This small piece finishes the vent in a pesticide tank's screw cap. It has two jobs: hold a rubber check valve on its seat, and keep the cap's strap from coming off.

Take the top of the cap's centre boss as zero. The boss is polypropylene, 17 mm across and 3 mm high, with a 12 mm bore 4 mm deep. On the bore's floor lies the valve's flange, 10 mm across and 1.2 mm thick, which needs light, permanent pressure. Air must reach the valve from outside, as the pump draws the tank down. The valve's own passage is 3.6 mm.

Round the boss turns the strap's eye: 28 mm outside, 17.6 mm bore, 2.4 mm thick. It must stay free.

Nobody needs to take this joint apart. Sun, spray and glove knocks act on it. 2,000 a year.

Since the joint is permanent and the cap is polypropylene, I mould the button in the same plastic and weld it in. That saves a screw in the one place where liquid could creep past it.

A flat head on the boss's flat rim would give the weld nothing to start it, and a 12 mm stem would only just fill the 12 mm bore. The button could come loose, and the valve and strap with it. So the head has a pointed ridge round its underside for ultrasonic welding, 14.5 mm across, 0.5 mm high and 60° at the tip. The stem is 0.1 mm smaller than the bore, so that it drops in freely and the ridge meets the boss first. Melted over the 2.5 mm wide rim, the ridge leaves a film of about 0.06 mm.

The stem is 11.9 mm across and 3 mm long. In a 4 mm bore, with the film under the head, this leaves 1.06 mm for a 1.2 mm flange, so the rubber is squeezed by 0.14 mm once the head is welded to the boss. The stem is hollow, 6 mm inside, and presses only on the flange's outer part. A 3 mm hole through the head lets the air in.

The head is 30 mm across and 2.5 mm thick. It covers the strap's 28 mm eye completely, and since it sits on the 3 mm boss and the film, the 2.4 mm eye keeps 0.66 mm of play and turns. Its top edge is bevelled 1 mm so that gloves slide over it. Head and hollow stem come out of a plain two-part mould.

The part in build123d (millimetres):

```python
"""Vent button."""

from functools import cache
from build123d import *

VENT_D = 30
VENT_STEM_D = 11.9  # drops freely into the boss's 12 mm bore
VENT_STEM_L = 3
RIDGE_D, RIDGE_H, RIDGE_W = 14.5, 0.5, 0.58  # starts the ultrasonic weld; 60 degrees at its tip


def outline(points, radius=0, plane=Plane.XY):
    with BuildSketch(plane) as sketch:
        area = sum(a[0] * b[1] - a[1] * b[0] for a, b in zip(points, [*points[1:], points[0]]))
        Polygon(*(points if area > 0 else points[::-1]), align=None)
        if radius:
            fillet(sketch.vertices(), radius)
    return sketch.sketch


def spun(profile, axis=Axis.Z):
    """A turned shape from (radius, height) corners."""
    with BuildPart() as shape:
        revolve(outline(profile, plane=Plane.XZ) if axis == Axis.Z else outline([(x, r) for r, x in profile], plane=Plane.XZ), axis)
    return shape.part


@cache
def make_vent_button():
    """Keeps the tether's eye on the cap, and presses the vent valve's flange onto its seat."""
    r, stem, ridge, half = VENT_D / 2, VENT_STEM_D / 2, RIDGE_D / 2, RIDGE_W / 2
    return spun([(1.5, 2.5), (r - 1, 2.5), (r, 1.5), (r, 0), (ridge + half, 0), (ridge, -RIDGE_H), (ridge - half, 0), (stem, 0), (stem - 0.04, 0.3 - VENT_STEM_L), (stem - 0.3, -VENT_STEM_L), (3, -VENT_STEM_L), (2.9, 0), (1.5, 0)])


result = make_vent_button()
```
